Main link of a palletizing robot, between shoulder and elbow drives. 400 a year.

Datum: shoulder axis at its drive's output face; x toward the elbow, z outward.

1. Shoulder output: Ø135, face z 0; six M14 threads at radius 48, ±17° about 60°, 180° and 300°. The screws clamp through a Ø136 steel plate seated at z 32. A grease port opens in the output face at radius 56, 180°, and needs a way out to a drain plug.
2. Elbow output: Ø105 at x 580, face z −6; six M10 at radius 37, ±18° about the same angles. They also hold a Ø100 journal flange seated at z 24. The grease port here is at radius 42, 250°, and needs a drain too.
3. A Ø28.5 conduit runs lengthwise at z 68 to 76 under a 5 mm cover.
4. Ø30 x 20 buffers, M8: two with faces at radius 116, ±35° from the arm's line, z −22; one seated at (452, −26, −36), facing 63°.
5. Clear the turret (z −40), its stops for the buffers (up to z −8, outside radius 102), the shoulder drive's case (Ø190, up to z −8), the forearm's hub (z −16) and the elbow drive's case (Ø120, up to z −14). On the outer side, clear the bell crank that turns on the journal: its legs sweep from −141° to 71° about the elbow, with their inner side at z 66 near the axis and z 54 beyond radius 145.
6. Peak torque 1030 N m; keep it light.

Two heavy hubs joined by a light beam suggest a casting, and at this volume sand-cast A356 suits. The conduit wants a trough on the outer side. The inner side is hollowed too, which leaves an 8 mm web between, stiffened by crossed ribs. Both hollows open outward, so the mould needs no core.

The arm narrows to about 100 mm. There the two side walls, roughly 1000 mm² each and 42 mm from the middle, carry 1030 N m at 1,030,000/(2 × 1000 × 42) = 12 N/mm². Stiffness and castability set the walls, not strength.

Under the screws the metal is 32 mm thick at the shoulder and 30 mm at the elbow. Each output enters a bored seat 6 mm deep, and both seats are cut in one set-up so that the axes stay parallel. The journal has its own 10 mm deep seat.

Cast lugs carry the three buffers. The outer face is an arch of 900 mm radius with a rebate for the cover, and the side walls are thicker at its screws.

The part in FreeCAD (millimetres):

```python
"""Upper arm. Each z is 62 more here than in the brief: the shoulder drive's output face lies at z = 62."""

import math
import FreeCAD as App
import Part
from FreeCAD import Vector

UPPER_L = 580
SHOULDER_FORWARD = 75
BUFFER, BUFFER_SCREW, BUFFER_STUD = (30, 20), 8, 10  # polyurethane end stops: they hold a drive's peak torque, and are renewed after a crash at speed
GAUGE_D, GAUGE_DEPTH = 6, 10  # both links of each axis have a reamed hole; the zeroing gauge's pins enter both only at the axis's zero
DRAFT = 1.5
STOCK = 2.5
LEAD_IN = 0.5
PITCH = {3: 0.5, 4: 0.7, 5: 0.8, 6: 1, 8: 1.25, 10: 1.5, 12: 1.75, 14: 2, 16: 2}
OUT = Vector(0, 0, 1)
IN = Vector(0, 0, -1)


def polar(r, angle, about=(0, 0)):
    return (about[0] + r * math.cos(math.radians(angle)), about[1] + r * math.sin(math.radians(angle)))


def grid(dx, dy, about=(0, 0)):
    return [(about[0] + i * dx / 2, about[1] + j * dy / 2) for i, j in ((1, 1), (-1, 1), (-1, -1), (1, -1))]


def on_z(z, spots=((0, 0),)):
    return [(x, y, z) for x, y in spots]


def upright(p):
    """The point (x, z) in the XZ plane."""
    return Vector(p[0], 0, p[1])


def corner(a, b, c):
    """The round of radius b[2] in the corner a, b, c: centre, signed radius, and its two ends."""
    here = Vector(*b[:2])
    u, v = (Vector(*a[:2]) - here).normalize(), (Vector(*c[:2]) - here).normalize()
    half = u.getAngle(v) / 2
    centre = here + (u + v).normalize() * (b[2] / math.sin(half))
    reach = b[2] / math.tan(half)
    return centre, math.copysign(b[2], v.cross(u).z), here + u * reach, here + v * reach


def path(points):
    """Lines in the XZ plane through the points (x, z), rounded at those that have a radius as well."""
    edges, last = [], upright(points[0])
    for a, b, c in zip(points, points[1:], [*points[2:], None]):
        if c and len(b) > 2 and b[2]:
            centre, r, start, end = corner(a, b, c)
            middle = centre + (Vector(*b[:2]) - centre).normalize() * abs(r)
            edges.append(Part.makeLine(last, upright(start)))
            edges.append(Part.Arc(upright(start), upright(middle), upright(end)).toShape())
            last = upright(end)
        else:
            edges.append(Part.makeLine(last, upright(b)))
            last = upright(b)
    return edges


def rounds(*corners):
    """An outline, counter-clockwise, from its corners (x, y, radius). An outline is the list of circles that it runs round; a negative radius is hollow."""
    found = [corner(corners[k - 1], b, corners[(k + 1) % len(corners)]) for k, b in enumerate(corners)]
    return [(centre.x, centre.y, r) for centre, r, _, _ in found]


def oblong(dx, dy, r, about=(0, 0)):
    return [(*p, r) for p in grid(dx - 2 * r, dy - 2 * r, about)]


def tangents(outline):
    """For each circle of an outline: the circle, the outward direction where it is reached, and the angle from there to where it is left."""
    out = [math.degrees(math.atan2(b[1] - a[1], b[0] - a[0]) - math.asin((b[2] - a[2]) / math.dist(a[:2], b[:2]))) - 90 for a, b in zip(outline, outline[1:] + outline[:1])]
    return [(c, out[k - 1], (out[k] - out[k - 1]) % 360 - 360 * (c[2] < 0)) for k, c in enumerate(outline)]


def shape(outline, grow=0.0):
    """The face within an outline."""
    arcs = [[Vector(*polar(c[2] + grow, start + sweep * f, c)) for f in (0, 0.5, 1)] for c, start, sweep in tangents(outline)]
    edges = []
    for a, b in zip(arcs, arcs[1:] + arcs[:1]):
        edges += [Part.Arc(*a).toShape(), Part.makeLine(a[2], b[0])]
    return Part.Face(Part.Wire(edges))


def swept(outline, profile):
    """The solid whose wall is the profile (edges: outward offset, z), carried round the outline."""
    low, high = profile[0].Vertexes[0].Point, profile[-1].Vertexes[-1].Point
    if len(outline) == 1:
        x, y, r = outline[0]
        rim = path([(high.x, high.z), (-r, high.z), (-r, low.z), (low.x, low.z)])
        return Part.Face(Part.Wire(profile + rim)).revolve(Vector(-r, 0, 0), OUT, 360).translated(Vector(x + r, y, 0))
    faces, turns = [shape(outline, end.x).translated(Vector(0, 0, end.z)) for end in (low, high)], tangents(outline)
    for (c, start, sweep), (ahead, _, _) in zip(turns, turns[1:] + turns[:1]):
        first, last = (Vector(*polar(c[2], a, c)) for a in (start, start + sweep))
        run = Vector(*polar(ahead[2], start + sweep, ahead)) - last
        axis = Vector(0, 0, math.copysign(1, sweep))
        for e in profile:
            faces.append(e.rotated(Vector(), OUT, start).translated(first).revolve(Vector(*c[:2]), axis, abs(sweep)))
            faces.append(e.rotated(Vector(), OUT, start + sweep).translated(last).extrude(run))
    return Part.Solid(Part.Shell(faces))


def slab(outline, low, high, parting, edge=3.0, draft=DRAFT):
    """A cast body, or the sand of a pocket: the outline at the parting, drafted toward low and high, with rounded edges there."""
    below, above = (-abs(z - parting) * math.tan(math.radians(draft)) for z in (low, high))
    lower = [(below - 2 * edge, low), (below, low, edge)] if edge else [(below, low)]
    upper = [(above, high, edge), (above - 2 * edge, high)] if edge else [(above, high)]
    profile = path(lower * (low < parting) + [(0, parting)] + upper * (high > parting))
    return swept(outline, profile[bool(edge and low < parting):len(profile) - bool(edge and high > parting)])


def spun(points):
    """The solid of a profile (radius, z) about Z."""
    outline = Part.makePolygon([upright(p) for p in [*points, points[0]]])
    return Part.Face(outline).revolve(Vector(), OUT, 360)


def core(d, pitch):
    """The tap drill."""
    return round(d - pitch + 0.01, 1)


def holes(d, depth, at, way=OUT, kind="plain", point=0.0):
    """The tools for like holes, with their mouths at the points "at" of a face that looks along "way". kind: plain, tapped or seat (H7, with a lead-in).
    The drill's point stays under the floor."""
    r, over = d / 2, 1.5
    wall = [(r, over), (r, -depth)]
    if kind == "tapped":
        wall += [(core(d, PITCH[d]) / 2, -depth), (core(d, PITCH[d]) / 2, -depth - 3 * PITCH[d])]
    elif kind == "seat":
        wall[:1] = [(r + LEAD_IN + 0.3, 0.3), (r, -LEAD_IN)]
    tool = spun([(0, wall[0][1]), *wall, (0, wall[-1][1] - point)])
    turn = App.Rotation(OUT, way)
    return [tool.transformed(App.Placement(Vector(*p), turn).toMatrix()) for p in at]


def gauge_hole(at, way=OUT, depth=GAUGE_DEPTH):
    return holes(GAUGE_D, depth, [at], way, "seat", point=0.25 * GAUGE_D)


def buffer_thread(spot, angle, z, parting):
    """For a buffer at the height z on a drafted wall, which runs through the spot at the parting and looks toward the angle."""
    flat, rise = polar(1, math.copysign(DRAFT, z - parting))
    mouth = (*polar(-abs(z - parting) * math.tan(math.radians(DRAFT)), angle, spot), z)
    return holes(BUFFER_SCREW, BUFFER_STUD + 1, [mouth], Vector(*polar(flat, angle), rise), "tapped")


# The reducers: z = 0 is the face of the case's flange that seats; the output lies toward +z.
# drain: radius and angle of the grease port, which leads from the discs' room out of the output face
J2_OUTPUT_D, J2_OUTPUT, J2_DRAIN = 135, 40, (56, 180)
J2_BOLTS = [polar(48, a + b) for a in (60, 180, 300) for b in (-17, 17)]
J3_OUTPUT_D, J3_OUTPUT, J3_DRAIN = 105, 36, (42, 250)
J3_BOLTS = [polar(37, a + b) for a in (60, 180, 300) for b in (-18, 18)]
DRAIN_D = 8
DRAIN_PLUG = (10, 8)


def drain_holes(r, angle, face, z, wall, about=(0, 0)):
    """New grease goes in on the motor's side and drives the old through the reducer: from its port into the link's face, and at the height z out to a plug in the wall."""
    mouth, way = [(*polar(wall, angle, about), z)], Vector(*polar(1, angle), 0)
    d = core(DRAIN_PLUG[0], 1)
    return (holes(d, wall - r + 6, mouth, way, point=0.3 * d),
            holes(DRAIN_D, abs(z - face) - 1, on_z(face, [polar(r, angle, about)]), OUT if face > z else IN, point=0.3 * DRAIN_D),
            holes(DRAIN_PLUG[0], DRAIN_PLUG[1] + 4, mouth, way))


UPRIGHT_Z = 22
STOP_ARC = (201, 300)
STOP_R = 116
OVERRUN = 1
BUFFER_ANGLE = STOP_ARC[0] - 90 - SHOULDER_FORWARD - OVERRUN  # the buffers' faces, to either side of the upper arm
HUB_R, HEAD_R, ARM_PARTING, ARM_FLOOR = 104, 79, 92, 96
ARM_HUB_Z, ARM_HEAD_Z = (56, 134), (50, 118)  # inner and outer faces
ARCH_X, ARCH_Z, ARCH_R = 265, 168, 900  # the outer face is an arch
COVER_T = 5
COVER_W = 82
COVER_SPAN = (-6.6, 10.8)
COVER_ROWS = (-4.7, 2.7, 8.2)
COVER_PITCH = 66
CLOVER_R = 68
CLOVER_Z = 94
JOURNAL_D = 100
JOURNAL_Z = 86
J3_FACE = 20  # the elbow reducer's flange seats here
ELBOW_SPOT = [(UPPER_L, 0)]
ARM_J2_SEAT = holes(J2_OUTPUT_D, UPRIGHT_Z + J2_OUTPUT - ARM_HUB_Z[0], on_z(ARM_HUB_Z[0]), IN, "seat")
ARM_J3_SEAT = holes(J3_OUTPUT_D, J3_FACE + J3_OUTPUT - ARM_HEAD_Z[0], on_z(ARM_HEAD_Z[0], ELBOW_SPOT), IN, "seat")
ARM_CLOVER_FACE = Part.makeCylinder(CLOVER_R + 2, 2.2 * STOCK, Vector(0, 0, CLOVER_Z))
ARM_JOURNAL_SEAT = holes(JOURNAL_D, ARM_FLOOR - JOURNAL_Z, on_z(ARM_FLOOR, ELBOW_SPOT), kind="seat")
ARM_J2_HOLES = holes(15.5, 32, on_z(CLOVER_Z, J2_BOLTS))
ARM_J3_HOLES = holes(11, 30, on_z(JOURNAL_Z, [(x + UPPER_L, y) for x, y in J3_BOLTS]))
ARM_J2_DRAIN = drain_holes(*J2_DRAIN, UPRIGHT_Z + J2_OUTPUT, 78, HUB_R - 0.3)  # under the hub
ARM_J3_DRAIN = drain_holes(*J3_DRAIN, J3_FACE + J3_OUTPUT, 72, HEAD_R - 0.4, ELBOW_SPOT[0])  # at the back of the head
STOP_LUG_Z, STOP_BUFFER_Z, ARM_PAD_Z = 25, 40, 24
FOLD_SEAT, FOLD_ANGLE, FOLD_LUG_Z, FOLD_BUFFER_Z, RIB_FLOOR = (452, -26), 63, 10, 26, 88  # this buffer meets the forearm's underside half a degree past the elbow's limit


def on_stop_lug(r, side):
    """A place on a flank of the shoulder's stop lug, behind the buffer's face at the radius r."""
    return polar(BUFFER[1], side * (BUFFER_ANGLE - 90), polar(r, side * BUFFER_ANGLE))


ARM_BUFFER_THREADS = [*[buffer_thread(on_stop_lug(STOP_R, side), side * (BUFFER_ANGLE + 90), STOP_BUFFER_Z, ARM_HUB_Z[0] + 1) for side in (-1, 1)], buffer_thread(FOLD_SEAT, FOLD_ANGLE, FOLD_BUFFER_Z, RIB_FLOOR + 1)]
ARM_J2_GAUGE, ARM_J3_GAUGE = gauge_hole((122, 0, ARM_PAD_Z), IN), gauge_hole((492, 4, ARM_HEAD_Z[0] - 2), IN)
ARM_PAD_THREADS = holes(4, 8, on_z(ARM_HEAD_Z[0] - 2, [(494, -14), (494, -32)]), IN, "tapped")  # they hold the zeroing gauge
ARM_RIB_THREADS = holes(5, 10, on_z(69.5, grid(72, 76, (310, 0))), IN, "tapped")  # these and the next: for a user's fittings
ARM_BOSS_THREADS = holes(4, 8, on_z(78, [(296, -16), (296, 16)]), IN, "tapped")
ARM_WEB_SPOT = (310, 0)
ARM_WEB_HOLE = holes(24, 18, on_z(ARM_FLOOR, [ARM_WEB_SPOT]))
ARM_CLAMP_HOLES = holes(6.6, 9, on_z(ARM_FLOOR, [(x, 0) for x in (192, 272, 348, 428)]))  # the casting is screwed down through them


def on_arch(angle, depth=0.0):
    """The place (x, z) on the arch, so many degrees from its crown toward the elbow."""
    return polar(ARCH_R - depth, 90 - angle, (ARCH_X, ARCH_Z - ARCH_R))


def arch_holes(d, depth, angle, below, kind, rows=(-COVER_PITCH / 2, COVER_PITCH / 2)):
    x, z = on_arch(angle, below)
    return holes(d, depth, [(x, y, z) for y in rows], upright(polar(1, 90 - angle)), kind)


ARM_COVER_THREADS = [arch_holes(5, 13, a, COVER_T, "tapped") for a in COVER_ROWS]


def arch_strip(span, outer, inner):
    """A section of the arch between two depths."""
    top, floor = ([upright(on_arch(a, depth)) for a in (span[0], sum(span) / 2, span[1])] for depth in (outer, inner))
    return Part.Face(Part.Wire([Part.Arc(*top).toShape(), Part.makeLine(top[2], floor[2]),
                                Part.Arc(*floor[::-1]).toShape(), Part.makeLine(floor[0], top[0])]))


def both_sides(first, flank, last):
    """A symmetric outline from its end circles and those of its -Y flank."""
    return [first, *flank, last, *((x, -y, r) for x, y, r in flank[::-1])]


def is_rim(e):
    middle = (e.FirstParameter + e.LastParameter) / 2
    along = e.tangentAt(middle)
    across = isinstance(e.Curve, Part.Line) and abs(along.y) > 0.999
    return abs(along.z) < 0.9 and abs(e.valueAt(middle).z - ARM_PARTING) > 1 and not across


def upper_arm_body():
    plan = both_sides((0, 0, HUB_R), [(168, -277.5, -220), (350, -1550, -1500), (462, -210.5, -160)], (UPPER_L, 0, HEAD_R))
    pocket = both_sides((0, 0, HUB_R - 19), [(186, -105, -80), (420, -105, -80)], (UPPER_L, 0, HEAD_R - 12))
    side = [(-135, ARM_HUB_Z[0] + 5, 5), (135, ARM_HUB_Z[0] + 200, 200), (245, 68 - 200, -200), (380, 68 - 200, -200), (506, ARM_HEAD_Z[0] + 100, 100), (695, ARM_HEAD_Z[0] + 5, 5),  # the inner face
            (695, 95, 5), (652, 100 + 14, -14), (612, ARM_HEAD_Z[1] - 20, 20), (530, ARM_HEAD_Z[1] + 70, -70),  # the head opens toward its end
            (*on_arch(COVER_SPAN[1] + 0.6, 59.95), 60), (ARCH_X, ARCH_Z - ARCH_R, ARCH_R), (-30, ARM_HUB_Z[1] + 200, -200), (-135, ARM_HUB_Z[1] - 5, 5)]
    blank = slab(plan, 40, 180, ARM_PARTING, 0, 1.2)
    flank = shape(side).rotated(Vector(), Vector(1, 0, 0), 90).translated(Vector(0, -150, 0))
    pockets = [slab(pocket, ARM_FLOOR, 172, 172, 5), slab(oblong(88, 70, 14, (249, 0)), ARM_FLOOR + 1, 172, 172, 5), slab(oblong(60, 70, 14, (350, 0)), ARM_FLOOR + 1, 172, 172, 5),
               slab(oblong(330, 82, 10, (320, 0)), 48, RIB_FLOOR, 48, 3)]
    bars = [((x0, y), (x1, -y)) for x0, x1 in ((182, 282), (338, 438)) for y in (-42, 42)] + [((x, -42), (x, 42)) for x in (172, 455)]
    ribs = [slab([(*a, 4.5), (*b, 4.5)], 70 + 0.5 * (k % 2), ARM_PARTING - 1, ARM_PARTING - 1, 2, 2) for k, (a, b) in enumerate(bars)]
    ribs += [slab([(x, y, 8)], 69.5, ARM_PARTING - 1, ARM_PARTING - 1, 2, 2) for x in (190, 274, 346, 430) for y in (-38, 38)]
    ribs += [slab([(x0, 0, 10), (x1, 0, 4)], 76, ARM_PARTING - 1, ARM_PARTING - 1, 2, 2) for x0, x1 in ((238, 258), (382, 362))]  # a stem from each cross toward the middle
    ribs.append(slab(oblong(14, 30, 4, (474, 0)), ARM_FLOOR - 1, 106, ARM_FLOOR - 1, 2, 3))  # the saddle under the conduit
    ribs.append(slab(oblong(46, 46, 6, ARM_WEB_SPOT), 78, ARM_PARTING - 1, ARM_PARTING - 1))
    inner, outer = ([(*on_stop_lug(r, side), 3.5) for side in (-1, 1)] for r in (STOP_R - 17, STOP_R + 18))
    fold = rounds((420, -48.5, 4.5), (478, -48.5, 4.5), *[(*polar(19, FOLD_ANGLE + turn, FOLD_SEAT), 4.5) for turn in (-90, 90)])
    lugs = [slab(rounds(inner[0], outer[0], (138, 0, 120), outer[1], inner[1], (105, 0, 90)), STOP_LUG_Z, ARM_HUB_Z[0] + 1, ARM_HUB_Z[0] + 1, 2), slab(fold, FOLD_LUG_Z, RIB_FLOOR + 1, RIB_FLOOR + 1, 2),
            slab(oblong(42, 40, 5, (123, 0)), ARM_PAD_Z, ARM_HUB_Z[0] + 2, ARM_HUB_Z[0] + 2, 2), slab(oblong(14, 52, 5, (493, -14)), ARM_HEAD_Z[0] - 2, 60, 60, 1),  # the zeroing gauge's pads
            slab(oblong(26, 12, 3, (UPPER_L - 6, HEAD_R - 3)), 62, ARM_PARTING - 1, ARM_PARTING - 1, 1.5)]
    recess = arch_strip((COVER_SPAN[0] - 0.03, COVER_SPAN[1] + 0.03), -5, COVER_T)
    half = COVER_W / 2 + 0.4
    arm = blank.common(flank.extrude(Vector(0, 300, 0))).Solids[0]
    arm = arm.makeFillet(5, [e for e in arm.Edges if is_rim(e)])
    arm = arm.cut(pockets)
    arm = arm.fuse(ribs)
    arm = arm.fuse(lugs).removeSplitter()
    return arm.cut(recess.translated(Vector(0, -half, 0)).extrude(Vector(0, 2 * half, 0)))


def drill(part, *features):
    return part.cut([tool for tools in features for tool in tools])


arm = upper_arm_body()
arm = arm.cut(ARM_CLOVER_FACE)
arm = drill(arm, ARM_J2_SEAT, ARM_J3_SEAT, ARM_JOURNAL_SEAT, ARM_J2_HOLES, ARM_J3_HOLES, ARM_WEB_HOLE, ARM_CLAMP_HOLES, *ARM_COVER_THREADS)
arm = drill(arm, *ARM_BUFFER_THREADS, ARM_J2_GAUGE, ARM_J3_GAUGE, ARM_PAD_THREADS, ARM_RIB_THREADS, ARM_BOSS_THREADS)
for pair in zip(ARM_J2_DRAIN, ARM_J3_DRAIN):
    arm = drill(arm, *pair)

result = arm
Part.show(result)
```
